Children pin the gripper of a toy robot arm together with this piece, by hand, and take it apart again. It joins two plywood boards, each 2.5 mm thick, which must turn against each other: one has a hole of 5.8 mm, the other of 6.4 mm. Its far end is closed by a moulded cap with a split stud, 2.9 mm thick and 6.4 mm long, whose barbs spread to 3.7 mm and begin 4.6 mm from the cap's face. The side load is up to 15 N. Each gripper has four such joints, which makes 120,000 pieces a year.

The piece is both pivot and socket, so it is a headed sleeve. At 120,000 a year it pays to mould it, and acetal slides well in a dry wooden hole.

The shank is 6 mm across: tight in the 5.8 mm hole and free in the 6.4 mm one, so the turning always happens in the same board. It is 5.5 mm long under the head. The two boards take 5 mm, and the rest is play, so that the cap can't clamp them. The head is 12 mm across and 1.6 mm high.

The bore is 3 mm for the first 4.5 mm, then opens to 3.9 mm right through the head. The stud's barbs spring out behind that ledge. The ledge slopes, so a firm pull draws the cap again. Round the wide part about 16 mm² of wall remains, and 15 N shears it with 1 MPa. A 0.4 mm chamfer leads the tip in.

The part in build123d (millimetres):

```python
"""Short rivet."""

from math import radians, tan
from build123d import *

BOARD = 2.5  # printed model plywood, for the plates that carry load
PLAY = 0.3
THIN_PLAY = 0.2  # between the layers of a riveted linkage
PIN_D, PIN_BORE, COUNTERBORE, DRAFT, LEAD_IN = 6, 3, 3.9, 0.5, 0.4
STUD_SEAT = 4.5
BARB_RETURN = 25
RIVET_HEAD = 12
HEAD_HEIGHT = 1.6
SHORT_GRIP = 2 * BOARD + PLAY + THIN_PLAY


def outline(*corners, mode=Mode.ADD):
    """A polygon; a corner (x, y, radius) is rounded."""
    points = [corner[:2] for corner in corners]
    if sum(a[0] * b[1] - b[0] * a[1] for a, b in zip(points, points[1:] + points[:1])) < 0:
        points.reverse()
    with BuildSketch() as shape:
        Polygon(*points, align=None)
        for x, y, *radius in corners:
            if radius:
                fillet(shape.vertices().sort_by_distance((x, y, 0))[0], radius[0])
    add(shape.sketch, mode=mode)


def pin_head(diameter):
    return (0, HEAD_HEIGHT), (diameter / 2, HEAD_HEIGHT, HEAD_HEIGHT - LEAD_IN), (diameter / 2, 0)


def shank(root, tip):
    return (PIN_D / 2, root), (PIN_D / 2, tip + LEAD_IN), (PIN_D / 2 - LEAD_IN, tip), (0, tip)


def socket(tip, top, counterbore):
    """Half the section of a bore for a cap's stud, with a ledge for its barbs."""
    ledge = tip + STUD_SEAT + (counterbore - PIN_BORE) / 2 * tan(radians(BARB_RETURN))
    outline((0, tip), (PIN_BORE / 2, tip), (PIN_BORE / 2, tip + STUD_SEAT), (counterbore / 2, ledge),
            (counterbore / 2 + (top - ledge) * tan(radians(DRAFT)), top), (0, top))


head = RIVET_HEAD
grip = SHORT_GRIP

with BuildPart() as pin:
    with BuildSketch(Plane.XZ):
        outline(*pin_head(head), *shank(0, -grip))
    revolve(axis=Axis.Z)
    with BuildSketch(Plane.XZ):
        socket(-grip, HEAD_HEIGHT, COUNTERBORE)
    revolve(axis=Axis.Z, mode=Mode.SUBTRACT)

result = pin.part
```
